- Closes the gear room of a sealed steering actuator and hangs the unit from a car's frame. IP65; 20,000 a year.
- x from the housing's middle, z from its underside.
- Seam: 0.8 mm gasket gap above a 63 x 29 mm case at z 34.1. The case's locating lip, 60 x 26 mm outside, rises into the cover to z 35.8. Posts meet at z 35.8, x ±27.8, y ±10.8; 2.6 mm screws reach z 42.8.
- Frame face at z 39. Rubber mounts need 5.5 mm holes on 72 x 18 mm, 3.5 mm thick, slotted 3.3 mm outwards.
- Output at x -18.5: 22.6 mm wheel up to z 45.6, 14 mm bearing at z 49.9 to 53.4 (415 N), then an 8 x 1 O-ring on the 8 mm shaft.
- Pin inserts: 6.5 x 2.9 mm at x -2.1 from z 47.8 (410 N); 5 x 2.4 mm at x 11.9 from z 49.75.
- A 23.3 mm wheel turns at x -2.1, up to z 49.5. A 15 mm recess in its top, down to z 47.7, leaves room for the pin head's seat.
- A 3 mm pin on the output, 7.5 mm out, up to z 49.2, must stop 100 degrees either side of -x, at 520 N.

The bearing, both pin heads and the end stops share this part, so it is moulded in stiff PA6-GF30, with 1.4 mm side walls and a 1.5 mm roof. Everything inside draws downwards.

The output wheel's tips would come within 0.2 to 0.3 mm of the end wall and the corner posts. Both are hollowed to a cone that leaves at least 0.35 mm.

The 410 N pin head sits in a 10.5 mm boss, tied by ribs across the roof pocket and to the other pin's boss. Two stop blocks, 5 mm thick and cored, reach the side walls. Each has a round seat, so the pin bears on an area: 520 N over 1.8 x 3.1 mm is 93 MPa.

Above the bearing, a 9.65 mm gland leaves the 1 mm O-ring 0.83 mm of radial room, and an 8.2 mm lip keeps grit off it. The ears carry the slotted holes, with a low rib between each pair.

The model, in CadQuery:

```python
"""Top cover."""

import math
import cadquery as cq


class Gear:
    def __init__(self, module, teeth, shift, angle, thinning):
        self.module, self.teeth, self.shift, self.angle, self.thinning = module, teeth, shift, angle, thinning


class Insert:
    def __init__(self, outside, length, boss):
        self.outside, self.length, self.boss = outside, length, boss  # knurled outside


class Bearing:
    def __init__(self, bore, outside, width):
        self.bore, self.outside, self.width = bore, outside, width


LENGTH, WIDTH, CORNER_R = 63, 29, 1.5
SHOULDER_Z = 34.1  # middle case's upper sealing face
SEAM = 0.8  # gap that a gasket fills
COVER_Z = SHOULDER_Z + SEAM
STEP_Z, STEP_L, TOP_Z = 46.5, 9.1, 51.5
EDGE_R, EAR_EDGE = 0.3, 0.2
EAR_Z, EAR_T, EAR_SPAN = 39, 3.5, 80
MOUNT_X, MOUNT_Y, MOUNT_D, MOUNT_SLOT = 72, 18, 5.5, 3.3  # four slotted holes for rubber mounts
EAR_RIB_W, EAR_RIB_H, EAR_RIB_NOSE = 2.4, 1.6, 2.8
OUTPUT_X = -18.5
PLATE_X, PLATE_L, PLATE_W, PLATE_R, PLATE_H = -18, 25.6, 27.4, 1.8, 0.7
BOSS_D, BOSS_Z, BOSS_EDGE_R, BOSS_FOOT_R = 20.2, 55, 0.7, 0.5
RING_D, RING_Z = 13.2, 55.5
PAD_X, PAD_Y, PAD_L, PAD_W, PAD_R, PAD_BACK_R, PAD_Z = 9, -3.4, 25.4, 20, 0.5, 2.2, 53
BUMP_X, BUMP_R, TAB_R = 19.5, 6.2, 5
DRAFT, STEEP_DRAFT = 0.6, 1.5  # walls; low ribs and bosses
WALL, COVER_WALL, INNER_R = 1.5, 1.4, 0.5
CEILING_Z = TOP_Z - WALL
UPPER_LIP_Z = 35.8
SCREW_X, SCREW_Y = 55.6, 21.6  # pitch of the case screws
POST_R = 2.6
PILOT_D = 2.2
RIB_T = 1.2
LEAD_IN = 0.3
THIN = 0.015
THIRD_THIN, OUTPUT_THIN = 0.075, 0.06  # taken off the two slow wheels' teeth for backlash, with room for the phosphate and the moulded seats' scatter
SECOND_PINION, THIRD_WHEEL = Gear(0.5, 11, 0.25, 25, THIN), Gear(0.5, 45, -0.25, 25, THIRD_THIN)  # a hardened pinion on a wheel of tempered steel
THIRD_PINION, OUTPUT_WHEEL = Gear(0.8, 14, 0.4, 25, THIN), Gear(0.8, 27, -0.4, 25, OUTPUT_THIN)  # coarse, for the brass wheel's sake
CENTRE_X = OUTPUT_X + THIRD_PINION.module * (THIRD_PINION.teeth + OUTPUT_WHEEL.teeth) / 2
OUTER_X = CENTRE_X + SECOND_PINION.module * (SECOND_PINION.teeth + THIRD_WHEEL.teeth) / 2
GEAR_ROOM, FACE_GAP = 0.35, 0.5  # round a gear, and between two wheels that overlap
END_PLAY = 0.3  # of all that runs on one pin
CENTRE_GAP, OUTER_GAP = END_PLAY / 3, END_PLAY / 2
FIRST_Z, FIRST_FACE, SECOND_FACE, LAST_FACE = 34, 1.3, 2.3, 7  # LAST_FACE: what the third pinion covers of the output wheel
THIRD_HUB = 1.6
SECOND_Z = FIRST_Z + FIRST_FACE + FACE_GAP
THIRD_Z = SECOND_Z + SECOND_FACE + FACE_GAP
THIRD_WHEEL_Z = THIRD_Z + LAST_FACE + FACE_GAP
THIRD_PINION_L = THIRD_WHEEL_Z + THIRD_HUB - THIRD_Z
BELL_H = 5.7
SECOND_PINION_L = 8.1
PIN_INSERT = Insert(5, 2.4, 8)  # at the centre pin's foot and the outer pin's head
UPPER_INSERT = Insert(6.5, 2.9, 10.5)  # at the centre pin's head, which takes 410 N at stall
INSERT_PROUD, PLASTIC_PRESS = 0.2, 0.04
ROOF_RIB_X = 1.6  # a rib across the pad's pocket braces the centre pin's boss
UPPER_INSERT_Z = THIRD_Z + THIRD_PINION_L + CENTRE_GAP
OUTER_INSERT_Z = SECOND_Z + BELL_H + SECOND_PINION_L + OUTER_GAP
UPPER_BEARING = Bearing(8, 14, 3.5)
UPPER_BEARING_Z = 49.9
BEARING_TOP_Z = UPPER_BEARING_Z + UPPER_BEARING.width
RELIEF_D, RELIEF_H = 12, 0.2  # clears the inner rings
GLAND_D, GLAND_H, SEAL_BORE = 9.65, 1.4, 8.2  # the shaft O-ring's room over the upper bearing, and the lip that keeps grit off the ring
TRAVEL = 100  # degrees each way between the stops
STOP_PIN_D = 3
STOP_PIN_R = 7.5
STOP_FROM, STOP_TO, STOP_T, STOP_SEAT_D, STOP_CORE_R, STOP_CORE_D = 7.2, 15, 5, 3.3, 11.6, 2.2  # cored blocks in the cover
SIDES = (-1, 1)
CORNERS = [(i * SCREW_X / 2, j * SCREW_Y / 2) for i in SIDES for j in SIDES]


def up(z):
    """A workplane for features that rise from z."""
    return cq.Workplane("XY", origin=(0, 0, z))


def taper(height, angle=DRAFT):
    return height * math.tan(math.radians(angle))


def cone(x, y, z, low_r, high_r, height):
    """An upright cone that stands on (x, y, z)."""
    return cq.Solid.makeCone(low_r, high_r, height, cq.Vector(x, y, z))


def rectangle(length, width, x=0, y=0):
    return cq.Sketch().push([(x, y)]).rect(length, width).reset()


def rounded(length, width, radius, x=0, y=0):
    return rectangle(length, width, x, y).vertices().fillet(radius).reset()


def drafted(plan, z, height, angle=DRAFT):
    """A ruled loft with draft: from the plan at z to the same drawn in at that height, which is negative for features that hang."""
    near = plan.reset().wires().val()
    far = near.offset2D(-taper(abs(height), angle), "intersection")[0]
    return cq.Solid.makeLoft([near.moved(cq.Location((0, 0, z))), far.moved(cq.Location((0, 0, z + height)))], True)


def room(length, width, post_r, x=0, corners=CORNERS):
    """Plan of a room of the case, less the posts that carry the screws."""
    post = rounded(4 * post_r, 4 * post_r, post_r).wires().val()
    return (
        rounded(length, width, INNER_R, x)
        .push([(cx + math.copysign(post_r, cx), cy + math.copysign(post_r, cy)) for cx, cy in corners])
        .face(post, mode="s")
        .reset()
        .clean()
    )


def tip_d(gear):
    return gear.module * (gear.teeth + 2 + 2 * gear.shift)


# ears
cover = (
    up(EAR_Z)
    .placeSketch(rounded(EAR_SPAN, WIDTH, CORNER_R))
    .extrude(EAR_T, taper=DRAFT)
    .faces(">Z")
    .edges()
    .chamfer(EAR_EDGE)
)

# low end, and the gear hood with its bump
low_end = up(EAR_Z).placeSketch(rounded(LENGTH, WIDTH, CORNER_R)).extrude(STEP_Z - EAR_Z, taper=DRAFT)
cover = cover.union(low_end).faces(">Z").edges().fillet(EDGE_R)
hood_plan = rounded(LENGTH - STEP_L, WIDTH, CORNER_R, -STEP_L / 2).push([(BUMP_X, 0)]).circle(BUMP_R).reset().clean()
hood = up(EAR_Z).placeSketch(hood_plan).extrude(TOP_Z - EAR_Z, taper=DRAFT)
cover = cover.union(hood).faces(">Z").edges().fillet(EDGE_R)

# plate, label pad with its tab, and the output boss
plate = up(TOP_Z).placeSketch(rounded(PLATE_L, PLATE_W, PLATE_R, PLATE_X)).extrude(PLATE_H, taper=STEEP_DRAFT)
cover = cover.union(plate).faces(">Z").edges().fillet(EDGE_R)
pad_plan = (
    rectangle(PAD_L, PAD_W, PAD_X, PAD_Y)
    .vertices("<Y")
    .fillet(PAD_R)
    .reset()
    .vertices(">Y")
    .fillet(PAD_BACK_R)
    .reset()
    .push([(BUMP_X, 0)])
    .circle(TAB_R)
    .reset()
    .clean()
)
pad = up(TOP_Z).placeSketch(pad_plan).extrude(PAD_Z - TOP_Z, taper=STEEP_DRAFT)
cover = cover.union(pad).faces(">Z").edges().fillet(EDGE_R)
for diameter, z0, z1, edge_r in ((BOSS_D, TOP_Z + PLATE_H, BOSS_Z, BOSS_EDGE_R), (RING_D, BOSS_Z, RING_Z, EDGE_R)):
    boss = cone(OUTPUT_X, 0, z0, diameter / 2, diameter / 2 - taper(z1 - z0, STEEP_DRAFT), z1 - z0)
    cover = cover.union(boss).faces(">Z").edges().fillet(edge_r)
cover = cover.edges("%CIRCLE").filter(lambda edge: abs(edge.radius() - BOSS_D / 2) < 0.001).fillet(BOSS_FOOT_R)

# the ears' ribs and slotted holes
ear_top, nose = EAR_Z + EAR_T, EAR_SPAN / 2 - EDGE_R
ribs = (
    cq.Workplane("XZ")
    .polyline([
        (-nose, ear_top),
        (nose, ear_top),
        (nose - EAR_RIB_NOSE, ear_top + EAR_RIB_H),
        (EAR_RIB_NOSE - nose, ear_top + EAR_RIB_H),
    ])
    .close()
    .extrude(EAR_RIB_W / 2, both=True)
)
cover = cover.union(ribs)
for i in SIDES:
    for j in SIDES:
        y = j * MOUNT_Y / 2
        slot = rectangle(MOUNT_D, MOUNT_SLOT, i * (MOUNT_X + MOUNT_D) / 2, y)
        cover = cover.cut(cone(i * MOUNT_X / 2, y, EAR_Z, MOUNT_D / 2 - taper(EAR_T), MOUNT_D / 2, EAR_T))
        cover = cover.cut(drafted(slot, ear_top, -EAR_T))

# skirt, and the gear room, cored on into the bump and the pad
cover = cover.union(drafted(rounded(LENGTH, WIDTH, CORNER_R), EAR_Z, COVER_Z - EAR_Z))
length, width = LENGTH - 2 * COVER_WALL, WIDTH - 2 * COVER_WALL
cover = cover.cut(up(COVER_Z).placeSketch(rounded(length, width, INNER_R)).extrude(UPPER_LIP_Z - COVER_Z, taper=DRAFT))
cover = cover.cut(drafted(room(length, width, POST_R), COVER_Z, STEP_Z - WALL - COVER_Z))
cover = cover.cut(drafted(room(length - STEP_L, width, POST_R, -STEP_L / 2, CORNERS[:2]), COVER_Z, CEILING_Z - COVER_Z))
core_r, height = BUMP_R - WALL, TOP_Z - STEP_Z
cover = cover.cut(cone(BUMP_X, 0, STEP_Z - WALL, core_r, core_r - taper(height, STEEP_DRAFT), height))
pocket = (
    rounded(PAD_L - 2 * WALL, PAD_W - 2 * WALL, PAD_BACK_R - WALL, PAD_X, PAD_Y)
    .push([(ROOF_RIB_X, PAD_Y), (OUTER_X, PAD_Y)])  # ribs across the pocket, at both pins
    .rect(RIB_T, PAD_W, mode="s")
    .reset()
    .push([((CENTRE_X + OUTER_X) / 2, 0)])  # and from pin to pin
    .rect(OUTER_X - CENTRE_X, RIB_T, mode="s")
    .reset()
    .clean()
)
cover = cover.cut(up(CEILING_Z).placeSketch(pocket).extrude(PAD_Z - TOP_Z, taper=STEEP_DRAFT))

# end wall and posts, hollowed round the output wheel
clear_r, height = tip_d(OUTPUT_WHEEL) / 2 + GEAR_ROOM, THIRD_WHEEL_Z - COVER_Z
cover = cover.cut(cone(OUTPUT_X, 0, COVER_Z, clear_r + taper(height), clear_r, height))

# seats of the two pin inserts
for nut, x, z in ((UPPER_INSERT, CENTRE_X, UPPER_INSERT_Z), (PIN_INSERT, OUTER_X, OUTER_INSERT_Z)):
    height = PAD_Z - WALL - z - INSERT_PROUD
    cover = cover.union(cone(x, 0, z + INSERT_PROUD, nut.boss / 2 - taper(height, STEEP_DRAFT), nut.boss / 2, height))
    cover = cover.cut(up(z).center(x, 0).circle((nut.outside - PLASTIC_PRESS) / 2).extrude(nut.length))
    cover = cover.cut(cone(x, 0, z + INSERT_PROUD, nut.outside / 2 + LEAD_IN, nut.outside / 2 - LEAD_IN, 2 * LEAD_IN))

# blocks that the stop pin meets, each with a round seat, tied to the side wall
height = CEILING_Z - THIRD_WHEEL_Z
block_plan = rectangle(STOP_TO - STOP_FROM, STOP_T, (STOP_FROM + STOP_TO) / 2, -STOP_T / 2)
block = cq.Workplane(obj=drafted(block_plan, CEILING_Z, -height))
for x, y, diameter in ((STOP_PIN_R, (STOP_SEAT_D - STOP_PIN_D) / 2, STOP_SEAT_D), (STOP_CORE_R, -STOP_T / 2, STOP_CORE_D)):
    block = block.cut(cone(x, y, THIRD_WHEEL_Z, diameter / 2 + taper(height), diameter / 2, height))
block = (
    block.rotate((0, 0, 0), (0, 0, 1), 180 - TRAVEL)
    .translate((OUTPUT_X, 0, 0))
    .intersect(cq.Workplane("XY").box(LENGTH, WIDTH - COVER_WALL, 2 * TOP_Z))
)
cover = cover.union(block).union(block.mirror("XZ"))

# bearing seat, the O-ring's gland and the lip over it
seat, relief, gland, lip = (UPPER_BEARING.outside - PLASTIC_PRESS) / 2, RELIEF_D / 2, GLAND_D / 2, SEAL_BORE / 2
relief_z, lip_z, c = BEARING_TOP_Z + RELIEF_H, BEARING_TOP_Z + GLAND_H, RELIEF_H / 2
bore = [(0, CEILING_Z), (seat + LEAD_IN, CEILING_Z), (seat, CEILING_Z + LEAD_IN), (seat, BEARING_TOP_Z), (relief, BEARING_TOP_Z), (relief, relief_z),
        (gland + c, relief_z), (gland, relief_z + c), (gland, lip_z), (lip + c, lip_z), (lip, lip_z + c), (lip, RING_Z), (0, RING_Z)]
cover = cover.cut(cq.Workplane("XZ", origin=(OUTPUT_X, 0, 0)).polyline(bore).close().revolve(360, (0, 0, 0), (0, 1, 0)))

# pilot holes of the case screws, cored up to the roof
for x, y in CORNERS:
    depth = (CEILING_Z if x < 0 else STEP_Z - WALL) - UPPER_LIP_Z
    cover = cover.cut(cone(x, y, UPPER_LIP_Z, PILOT_D / 2, PILOT_D / 2 - taper(depth), depth))
    cover = cover.cut(cone(x, y, UPPER_LIP_Z, PILOT_D / 2 + LEAD_IN, 0, PILOT_D / 2 + LEAD_IN))

result = cover
```
